Inside a robot's elbow two flat cables, 2.5 × 25 mm, spiral inward to a turning nylon liner 41 mm across, and a pair of these parts, fitted once the cables are in place, must grip one cable each on the liner and carry the coil's inner turns. From the liner's end face, a 5 mm peg for each part stands at 4.6 mm and reaches a radius of 24 mm, the pegs being opposite each other; a fixed wall with a 65.5 mm hole lies from 6.2 to 9.2 mm, and a pipe 54 mm across, which turns along, begins at 35.2 mm. Past the grip, each cable's leads are slit apart and need room to turn lengthwise; they run on into the pipe side by side, their middle 30° past the part's peg in the sense in which the cable winds in. The liner turns ±170°; 600 parts are needed a year.

Two identical halves close round the liner after the cables are laid.

- **Collar.** It is 64 mm across, so it runs in the wall's hole with 0.75 mm all round. A 5.3 mm hole takes the peg, which drives the half without relying on friction. Each half stops 0.3 mm short of the middle, so the screws really clamp. One side has an open pocket for an M3 head and the other for a nut; turned half round, the same part fits itself.
- **Shell.** Its outside is 54 mm across, flush with the pipe, and ends 0.3 mm before it, so the coil meets no step. Over 52° it leaves 2.3 mm above the liner and squeezes the 2.5 mm cable. Then it opens to 3.5 mm, where the slit leads turn. Its ends are rounded for the cable.

Printing PA12 powder makes the stepped shell and side pockets without a mould.

CAD program (build123d, mm):

```python
"""Coil hub. One half. Its collar is screwed shut round the liner and its pegs; its shell presses one cable on the liner, and carries the coil flush with the pipe. The liner's end face is z = -9, the pipe lies towards +z, and this half's peg points to +x."""

import math
from typing import NamedTuple
from build123d import *

LEAD = 0.5  # lead-in chamfer of bores, spigots and shaft ends
PLAY = 0.04  # spigots in their pilots, taken off the spigot
PITCH = {3: 0.5, 4: 0.7, 5: 0.8, 6: 1, 8: 1.25, 10: 1.5, 16: 2}
CLEARANCE = {3: 3.4, 4: 4.5, 5: 5.5, 6: 6.6, 8: 9, 10: 11, 16: 18}
COUNTERBORE = {3: 6.5, 4: 8, 5: 10, 6: 11, 8: 15, 10: 18, 16: 34}
DRILL_POINT = 140
GASKET_GAP = 0.8
GRIP = 0.4  # by which a clamp's grooves are smaller than its leads


def up(z, x=0, y=0):
    return Plane((x, y, z), (1, 0, 0), (0, 0, 1))


def front(x, y=0, z=0):
    return Plane((x, y, z), (0, 1, 0), (1, 0, 0))


def polar(radius, angle):
    return radius * math.cos(math.radians(angle)), radius * math.sin(math.radians(angle))


def ring(pcd, count, start=0):
    return [polar(pcd / 2, start + k * 360 / count) for k in range(count)]


def spun(points, plane=Plane.XY):
    """A body of revolution about the plane's z from (diameter, z) corners; a third number rounds that corner."""
    face = Face(Wire.make_polygon([(p[0] / 2, p[1]) for p in points]))
    for d, z, radius in (p for p in points if len(p) == 3):
        face = face.fillet_2d(radius, [face.vertices().sort_by_distance((d / 2, z))[0]])
    return plane * Solid.revolve(Plane.XZ * face, 360, Axis.Z)


def rod(plane, d, z0, z1):
    return Solid.make_cylinder(d / 2, abs(z1 - z0), plane.offset(min(z0, z1)))


def block(x, y, z):
    return Solid.make_box(x[1] - x[0], y[1] - y[0], z[1] - z[0], Plane((x[0], y[0], z[0])))


def cut(*tools):
    add([solid for tool in tools for solid in (tool if isinstance(tool, list) else [tool])], mode=Mode.SUBTRACT)


def point_of(d, angle=DRILL_POINT):
    """The height of a drill's point."""
    return d / 2 / math.tan(math.radians(angle / 2))


class Bolts(NamedTuple):
    """A set of like screws. The heads bear on seat, whose z points to the heads; grip lies between it and the tapped face."""
    seat: Plane
    at: list
    d: int
    length: float
    grip: float
    sink: float = 0  # depth of the counterbore above the seat
    head: str = "cap"
    through: float = 0  # thickness of the tapped wall, if the thread runs through it
    lean: float = 0  # degrees by which the heads lean away from the middle of the seat
    wide: float = 0  # diameter of the counterbore, if it is wider than usual

    @property
    def pitch(self):
        return 1 if self.head == "plug" else PITCH[self.d]

    @property
    def counterbore(self):
        return self.wide or COUNTERBORE[self.d]

    @property
    def tapped(self):
        return self.through or self.length - self.grip + 2 * self.pitch

    @property
    def drilled(self):
        return self.through or self.tapped + 2 * self.pitch

    @property
    def slant(self):
        """How far a leaning hole runs on past the middle of its mouth."""
        return self.d * math.tan(math.radians(self.lean))

    def placed(self, place):
        """The same screws, once the piece that they are given in stands at place."""
        return self._replace(seat=Plane(place * self.seat.location))

    def within(self, place):
        """The same screws, seen from a piece that stands at place."""
        return self.placed(place.inverse())

    def reversed(self):
        """The same holes, seen from the tapped face."""
        return self.placed(self.seat.location * Pos(0, 0, -self.grip) * Rot(180, 0, 0) * self.seat.location.inverse())._replace(at=[(x, -y) for x, y in self.at])

    def spots(self, depth=0):
        return [self.seat.location * (Location((x, y, 0), (-y, x, 0), self.lean) if self.lean else Pos(x, y)) * Pos(0, 0, -depth) for x, y in self.at]

    def holes(self):
        """Clearance holes, with their counterbores or countersinks."""
        d, wide = CLEARANCE[self.d], self.counterbore
        mouth = [(wide, 0), (wide, self.sink), (0, self.sink)] if self.sink else [(d, 0), (0, 0)]
        if self.head == "flat":
            mouth = [(d, (d - 2.3 * self.d) / 2), (2.3 * self.d, 0), (0, 0)]
        elif self.sink:
            mouth.insert(0, (d, 0))
        tool = spun([(0, -self.grip - self.slant), (d, -self.grip - self.slant), *mouth])
        return [tool.moved(spot) for spot in self.spots()]

    def taps(self):
        """Tapped holes, with the drill's run-out under a blind thread."""
        core = self.d - self.pitch
        foot = [(0, -self.tapped)] if self.through else [(0, -self.drilled - point_of(core)), (core, -self.drilled), (core, -self.tapped)]
        tool = spun([*foot, (self.d, -self.tapped), (self.d, self.slant), (0, self.slant)])
        return [tool.moved(spot) for spot in self.spots(self.grip)]

    def threads(self):
        return [{"male": False, "d": self.d, "pitch": self.pitch, "from": tuple(a.position), "to": tuple(b.position)}
                for a, b in zip(self.spots(self.grip), self.spots(self.grip + self.tapped))]


class Turned(NamedTuple):
    """A turned shape: its outside and its bore as (diameter, z) corners with z rising. Outer corners are broken by edge."""
    outside: list
    bore: list = []
    edge: float = LEAD

    def section(self):
        z0, z1 = self.outside[0][1], self.outside[-1][1]
        loop, out = [*self.outside, *(self.bore[::-1] or [(0, z1), (0, z0)])], []
        for a, b, c in zip(loop[-1:] + loop[:-1], loop, loop[1:] + loop[:1]):
            u, v = Vector((b[0] - a[0]) / 2, b[1] - a[1]), Vector((c[0] - b[0]) / 2, c[1] - b[1])
            if b[0] and u.normalized().cross(v.normalized()).Z > 0.9 and min(u.length, v.length) > 2.2 * self.edge:
                u, v = u.normalized() * self.edge, v.normalized() * self.edge
                out += [(b[0] - 2 * u.X, b[1] - u.Y), (b[0] + 2 * v.X, b[1] + v.Y)]
            else:
                out.append(b)
        return out

    def face(self):
        return Plane.XZ * Face(Wire.make_polygon([(d / 2, z) for d, z in self.section()]))


def steps(start, *lands):
    """Corners of lands (diameter, z of its end) that follow each other from z = start."""
    ends = [start, *(z for _, z in lands)]
    return [corner for (d, z), before in zip(lands, ends) for corner in ((d, before), (d, z))]


class Wave(NamedTuple):
    """A closed strain wave unit on its own crossed roller bearing. The flange lies from z = 0 to thick; the output faces +z and stands out by nose, the input faces -z."""
    flange: int
    thick: int
    body: int
    depth: float
    output: int
    output_z: float
    nose: float
    shaft: int
    bore: int
    input: int
    input_z: float


WAVE_32 = Wave(115, 9, 94, 27.5, 80, 21, 5, 60, 55, 68, -33.5)  # of the flat, large-bore kind
TORCH_WAY = 37  # clear bore from the feeder to the collision sensor: the 20 mm torch cable goes through with its 30 mm end fittings
BARREL_X = (34, 165)
J4_SEAT_X = 100
COVER_T = 6
COVER_X = BARREL_X[0] - GASKET_GAP - COVER_T
J4_OUTPUT_X = J4_SEAT_X + WAVE_32.output_z
J4_PIPE_D = 53
TUBE_FLOOR_T = 16
J4_PIPE_BORE, J4_PIPE_END = 50, J4_OUTPUT_X + TUBE_FLOOR_T + 2
J4_PIPE = Turned(steps(COVER_X - 1, (J4_PIPE_D + 1, J4_OUTPUT_X), (J4_PIPE_D - PLAY, J4_PIPE_END)), steps(COVER_X - 1, (J4_PIPE_BORE, J4_PIPE_END)), 0.3)
FLAT_CABLE_T, FLAT_CABLE_W = 2.5, 25
COIL_DEPTH = FLAT_CABLE_W + 2
COIL_FLOOR = 3
COIL_H = COIL_FLOOR + COIL_DEPTH
COIL_X = COVER_X - COIL_H
LINER_D = TORCH_WAY + 4
LINER_X = (-9, J4_PIPE_END + 3)
COIL_HUB_D, COIL_COLLAR_D, COIL_HUB_SLIT = J4_PIPE_D + 1, 64, 0.6
HUB_LIP = -62
HUB_GRIP = -10
HUB_TAIL = 64
COLLAR_X, HUB_PEG = (LINER_X[0] + COIL_X + COIL_FLOOR) / 2, (5, LINER_D / 2 + 3.5)  # a peg on the liner drives each half: its diameter, and the radius that it reaches
COIL_HUB_BOLT = Bolts(front(6, 26.5, COLLAR_X), [(0, 0)], 3, 16, 12, 20)
SMALL_NUT = (5.5, 2.4)  # ISO 4032 M3


def hexagon(across, z0, z1):
    return Solid.extrude(up(z0) * Face(Wire.make_polygon(ring(across / math.cos(math.radians(30)), 6))), (0, 0, z1 - z0))


floor, outer = COIL_X + COIL_FLOOR, COIL_HUB_D / 2
tight, loose = LINER_D / 2 + FLAT_CABLE_T - GRIP / 2, LINER_D / 2 + FLAT_CABLE_T + 1
with BuildPart() as hub:
    with BuildSketch(up(LINER_X[0])):
        Circle(COIL_COLLAR_D / 2)
        Circle(LINER_D / 2, mode=Mode.SUBTRACT)
    extrude(amount=floor - LINER_X[0])
    split(bisect_by=front(COIL_HUB_SLIT / 2))
    with BuildSketch(up(floor)):
        with BuildLine():
            skin = CenterArc((0, 0), outer, HUB_LIP, HUB_TAIL - HUB_LIP)
            jaw, roof = CenterArc((0, 0), tight, HUB_LIP, HUB_GRIP - HUB_LIP), CenterArc((0, 0), loose, 0, HUB_TAIL)
            Line(jaw @ 1, roof @ 0)
            TangentArc(skin @ 0, jaw @ 0, tangent=-(skin % 0))
            TangentArc(skin @ 1, roof @ 1, tangent=skin % 1)
        make_face()
    extrude(amount=J4_PIPE.outside[0][1] - 0.3 - floor)
    other = COIL_HUB_BOLT._replace(sink=0).placed(Rot(0, 0, 180))
    cut(COIL_HUB_BOLT.holes(), other.holes(), other.spots(other.grip)[0] * hexagon(SMALL_NUT[0] + 0.3, -COIL_HUB_BOLT.sink, 0))
    seat = COIL_HUB_BOLT.seat.origin
    for side, wide in ((1, COIL_HUB_BOLT.counterbore), (-1, SMALL_NUT[0] + 0.3)):  # the pockets of head and nut are open to the rim
        cut(block((seat.X, COIL_COLLAR_D / 2), sorted((side * seat.Y, side * COIL_COLLAR_D / 2)), (COLLAR_X - wide / 2, COLLAR_X + wide / 2)))
    cut(rod(front(0, 0, COLLAR_X), HUB_PEG[0] + 0.3, 0, HUB_PEG[1] + 1))

result = hub.part
```
